Find at least 1 N of net lift, in sea water down to 100 m, in a free corner near the bow of a flooded drone. Sizes are x outboard to the left of the centre line as seen from ahead, y aft of the nose, z above the floor.

The float hangs from a 10 mm HDPE plate whose underside is at z 101. Inboard is the hull, a cylinder of 50 mm radius about x 0, z 78; ahead of y 88 its cap widens to x 55. A wall stands at y 82.5. Cables drop through an 18 mm hole in the plate at (61, 120) and must hang free. Aft, nuts under the plate begin at y 126. Outboard is a thruster duct, its level axis through (163, 106, 117), running inboard toward the nose at 30°; it is 92 across at its rear rim and narrows to 86 at its front end, 23 mm along the axis from that point. The shell's inside rises from z 26 at x 60 to about z 31 at x 120.

300 a year.

The lift has to survive 1.0 MPa, so I use rigid closed-cell PVC foam of 0.13 g/cm³, with its cut cells sealed by epoxy. At 300 a year a router beats a mould.

The plan fills the corner: x 52 to 123 and y 86 to 124. Its outer edge slants along the thruster duct, its front inner corner is cut off for the hull's cap, and a notch leaves the cables free. The float runs from the plate at z 101 down to z 31. The last 7 mm is a separate terrace, trimmed to stay 1.5 mm off the rising shell, so the cutter needs no sloping faces.

That gives about 140 cm³, and 0.14 × (1.025 − 0.13) × 9.81 = 1.2 N.

One screw at (87, 109) holds it. A 17 mm counterbore leaves 15 mm of foam under a broad washer, so an ordinary short screw reaches the plate.

The model, in OpenSCAD:

```openscad
// Left bow float, as seen from ahead. The sizes below are outboard; the finished float is mirrored to negative x.

$fn = 96;
eps = 0.01;

SEAM = 117;  // parting of the shells, and the level of all seven thrusters
WALL = 3;
// underside: y, half width, depth from the seam, and the exponents of the section across and down
ROWS = [
    [-7, 0, 0, 2, 2.4], [1, 68, 42, 2.2, 2.4], [17, 138, 66, 2.4, 2.3], [41, 189, 84, 2.7, 2.3],
    [70, 211, 94, 3.1, 2.3], [103, 225, 95, 3.3, 2.3], [130, 222, 95, 3.3, 2.3], [170, 205, 95, 3.2, 2.4],
    [205, 192, 95, 3, 2.5], [280, 171, 95, 2.7, 2.6], [340, 159, 92, 2.4, 2.6],
    [420, 138, 78, 2.3, 2.6], [490, 106, 62, 2.4, 2.6], [529, 66, 42, 2.4, 2.6], [548, 0, 0, 2.4, 2.6]
];
POLE = 170;  // y of the crown
RINGS = [0, 6, 12, 18, 24, 30, 37, 44, 52, 60, 68, 74, 79, 82, 84];  // the skin is lofted through rings at these angles from the seam
LEAN = 0.00012;  // draw-in of the plan for each mm from the seam: 1 to 2 degrees of draft
CHASSIS_Z = 101;
BOW_FLOAT = [[58, 86], [109, 86], [123, 124], [70, 124], [66, 110], [52, 110], [52, 92]];
BOW_LEVELS = [CHASSIS_Z, 38, 31];
BOW_FLOAT_SCREW = [87, 109];
SCREW_HOLE = 4.5;
FLOAT_GAP = 1.5;
FLOAT_CORNER = 8;
FLOAT_SEAT = 17;
FLOAT_FLOOR = 15;

// The rows with their slopes. Widths and heights are squared, which rounds the nose and the tail.
rows = [for (r = ROWS) [r[0], r[1] * r[1], r[2] * r[2], r[3], r[4]]];
last = len(rows) - 1;
rates = [for (i = [0 : last - 1]) (rows[i + 1] - rows[i]) / (rows[i + 1][0] - rows[i][0])];
slopes = [
    for (i = [0 : last])
        i == 0 ? rates[0]
        : i == last ? rates[last - 1]
        : [for (c = [0 : 4])
            let (p = rates[i - 1][c], q = rates[i][c])
            p * q > 0 ? 2 * p * q / (p + q) : 0]
];

function section(k, y) =
    let (step = rows[k + 1][0] - rows[k][0], t = (y - rows[k][0]) / step)
    (1 + 2 * t) * (1 - t) * (1 - t) * rows[k]
    + t * (1 - t) * (1 - t) * step * slopes[k]
    + t * t * (3 - 2 * t) * rows[k + 1]
    + t * t * (t - 1) * step * slopes[k + 1];

function within(p) =
    let (
        h = p[2],
        x = p[0] / (1 - LEAN * h),
        y = POLE + (p[1] - POLE) / (1 - LEAN * h),
        k = len([for (r = rows) if (r[0] < y) 1]) - 1
    )
    k < 0 || k >= last ? false
    : let (s = section(k, y))
      s[1] > 0 && pow(x * x / s[1], s[3] / 2) + pow(h / sqrt(s[2]), s[4]) < 1;

// Where a ray from inside meets the skin; the third coordinate is the height from the seam.
function reach(start, way, near = 0, far = 1, turns = 22) =
    let (mid = (near + far) / 2)
    turns == 0 ? start + near * way
    : within(start + mid * way) ? reach(start, way, mid, far, turns - 1)
    : reach(start, way, near, mid, turns - 1);

function both_sides(half) = concat(
    half,
    [for (i = [len(half) - 2 : -1 : 1]) [-half[i][0], half[i][1], half[i][2]]]
);

// Rings that run clockwise, moved square to the face that they span: the far side of a wall.
function shifted(rings, by) = [
    for (i = [0 : len(rings) - 1])
        let (
            ring = rings[i],
            n = len(ring),
            before = rings[max(i - 1, 0)],
            after = rings[min(i + 1, len(rings) - 1)]
        )
        [for (j = [0 : n - 1])
            let (square_to = cross(ring[(j + 1) % n] - ring[(j + n - 1) % n], after[j] - before[j]))
            ring[j] + square_to / norm(square_to) * by]
];

pole = [0, POLE, 0];
fine = [for (a = [0 : 180]) reach(pole, [500 * sin(a), 500 * cos(a), 0])];
run = [for (i = 0, s = 0; i <= 180; s = s + (i < 180 ? norm(fine[i + 1] - fine[i]) : 0), i = i + 1) s];
run_x = [for (i = [0 : 180]) [run[i], fine[i][0]]];
run_y = [for (i = [0 : 180]) [run[i], fine[i][1]]];
rim = [for (k = [0 : 36]) let (s = run[180] * k / 36) [lookup(s, run_x), lookup(s, run_y), 0]];
skin_rings = [
    for (a = RINGS)
        both_sides([for (p = rim) reach(pole, (p - pole) * 1.6 * cos(a) + [0, 0, 150 * sin(a)])])
];
clear_rings = shifted(skin_rings, WALL + FLOAT_GAP);

// The plan of what keeps clear of the shell at a level.
function under_skin(z) =
    let (h = abs(z - SEAM))
    [for (j = [0 : len(clear_rings[0]) - 1])
        let (
            i = [for (i = [1 : len(clear_rings) - 1]) if (clear_rings[i][j][2] > h) i][0],
            a = clear_rings[i - 1][j],
            b = clear_rings[i][j],
            p = a + (b - a) * ((h - a[2]) / (b[2] - a[2]))
        )
        [p[0], p[1]]];

// A polygon with its inside corners rounded for the cutter.
module float_plan(outline) {
    offset(r = -FLOAT_CORNER)
        offset(delta = FLOAT_CORNER)
            polygon(outline);
}

module terrace(outline, z) {
    intersection() {
        float_plan(outline);
        polygon(under_skin(z));
    }
}

module float_block(outline, levels, screw) {
    back = levels[0];
    end = levels[len(levels) - 1];
    difference() {
        union() {
            for (i = [1 : len(levels) - 1])
                translate([0, 0, levels[i]])
                    linear_extrude(height = levels[i - 1] - levels[i] + (i > 1 ? eps : 0))
                        terrace(outline, levels[i]);
        }
        translate([screw[0], screw[1], end - eps]) {
            cylinder(d = FLOAT_SEAT, h = back - FLOAT_FLOOR - end + eps);
            cylinder(d = SCREW_HOLE, h = back - end + 2 * eps);
        }
    }
}

mirror([1, 0, 0])
    float_block(BOW_FLOAT, BOW_LEVELS, BOW_FLOAT_SCREW);
```
